- What it does: carries about 1 kg of lead paste in a battery plate, and leads its current to a strap.
- Datum: floor ribs at z = 0, middle of the plate at y = 0.
- Stands on two ribs, 3 mm wide, at y = ±65.1.
- Separators on both faces, 4.2 mm apart, 220.5 mm wide and 360 mm high. The two end plates have one on the inner face only, and a foam packer at each top corner of the outer face.
- The opposite plates hold active material from z = 12 to 345 and y = ±106.4.
- Strap: a slot 4.8 mm wide from y = 87.8 to 106.8, z = 367 to 378, where the grid is fused in.
- A strap of the other polarity lies over y = -49 to -107, from z = 367 up; keep well clear.
- Current: 10 A for ten hours in a plate between two opposite ones; 5 A in the two end plates.
- Paste is spread with the grid lying flat, and must not fall out in 15 years.
- Sulphuric acid gel; 140,000 a year.

Paste stays in a grid if it can knit together through it. So the ribs and wires are only half the plate's thickness and lie on either face in turn: nine upright ribs and 23 cross wires, which meet at the middle plane.

Lead-calcium-tin is the usual choice for a sealed cell because it gasses little. Pressure die casting, parted in the plate's plane, suits 140,000 a year; every edge has 7° of draft from that plane.

The frame is 213.9 mm wide and 4.2 mm thick, to face the opposite plate and fill the gap between separators. It runs from z = 10 to 353.5. Its rails are 4 mm wide, and the top one 8 mm, as it gathers the current for the lug. The 19 mm lug has about 79 mm², so it runs at 10/79 = 0.13 A/mm² at most. Two feet, 14 mm wide, stand on the ribs.

The model, in FreeCAD:

```python
"""Negative grid."""

import math
import FreeCAD as App
import Part
from FreeCAD import Vector

GROWTH = 10.5  # the post rises so far as the positive plates grow by 3%
TUBES = 23
TUBE_PITCH = 9.3
TUBE_L = 342
BAR_H = 6
TOP_BAR_H = 5.5
NEGATIVE_T, FRAME_W, FOOT_H, FOOT_W, FOOT_Y = 4.2, 4, 10, 14, 7 * TUBE_PITCH
GRID_COLUMNS, GRID_ROWS, GRID_RIB_W, GRID_WIRE_W, GRID_DRAFT = 10, 24, 4, 2.8, 7
LUG_W = 19
LUG_Y = 97.3
STRAP_T = 11
STRAP_GAP = 3
PLATE_W = TUBES * TUBE_PITCH
TUBE_TOP = BAR_H + TUBE_L
PLATE_TOP = TUBE_TOP + TOP_BAR_H
STRAP_Z = PLATE_TOP + GROWTH + STRAP_GAP
LUG_TOP = STRAP_Z + STRAP_T


def row(count, pitch):
    return [(i - (count - 1) / 2) * pitch for i in range(count)]


def polygon(points):
    return Part.makePolygon(points + points[:1])


def outline(x, inset):
    """Plate with its lug and feet, at x, with every side moved inwards."""
    side = PLATE_W / 2 - inset
    bottom, top = FOOT_H + inset, PLATE_TOP - inset
    foot = FOOT_W / 2 - inset
    lug = LUG_W / 2 - inset
    points = [(-side, bottom)]
    for y in (-FOOT_Y, FOOT_Y):
        points += [(y - foot, bottom), (y - foot, inset), (y + foot, inset), (y + foot, bottom)]
    points += [
        (side, bottom),
        (side, top),
        (LUG_Y + lug, top),
        (LUG_Y + lug, LUG_TOP - inset),
        (LUG_Y - lug, LUG_TOP - inset),
        (LUG_Y - lug, top),
        (-side, top),
    ]
    return polygon([Vector(x, y, z) for y, z in points])


def window(x, inset):
    y = PLATE_W / 2 - FRAME_W - inset
    bottom = FOOT_H + FRAME_W + inset
    top = PLATE_TOP - 2 * FRAME_W - inset
    return polygon([Vector(x, -y, bottom), Vector(x, y, bottom), Vector(x, y, top), Vector(x, -y, top)])


height = PLATE_TOP - FOOT_H
middle = FOOT_H + height / 2
half = NEGATIVE_T / 2
draft = half * math.tan(math.radians(GRID_DRAFT))

grid = Part.makeLoft([outline(-half, draft), outline(0, 0), outline(half, draft)], True, True)

# Window, drafted from both faces; the top rail is twice as wide as the others
grid = grid.cut(Part.makeLoft([window(-half, 0), window(0, draft), window(half, 0)], True, True))

# Ribs and wires of half the thickness lie on either face in turn, so the paste weaves through them
bars = []
for i, y in enumerate(row(GRID_COLUMNS - 1, PLATE_W / GRID_COLUMNS)):
    x = half if i % 2 else -half
    w = GRID_RIB_W / 2
    z = FOOT_H + 1
    profile = polygon([
        Vector(0, y - w, z),
        Vector(0, y + w, z),
        Vector(x, y + w - draft, z),
        Vector(x, y - w + draft, z),
    ])
    bars.append(Part.Face(profile).extrude(Vector(0, 0, height - 2)))

for i, dz in enumerate(row(GRID_ROWS - 1, (height - 2 * FRAME_W) / GRID_ROWS)):
    x = -half if i % 2 else half
    w = GRID_WIRE_W / 2
    y = 1 - PLATE_W / 2
    z = middle - FRAME_W / 2 + dz
    profile = polygon([
        Vector(0, y, z - w),
        Vector(0, y, z + w),
        Vector(x, y, z + w - draft),
        Vector(x, y, z - w + draft),
    ])
    bars.append(Part.Face(profile).extrude(Vector(0, PLATE_W - 2, 0)))

result = grid.multiFuse(bars).removeSplitter()
Part.show(result)
```
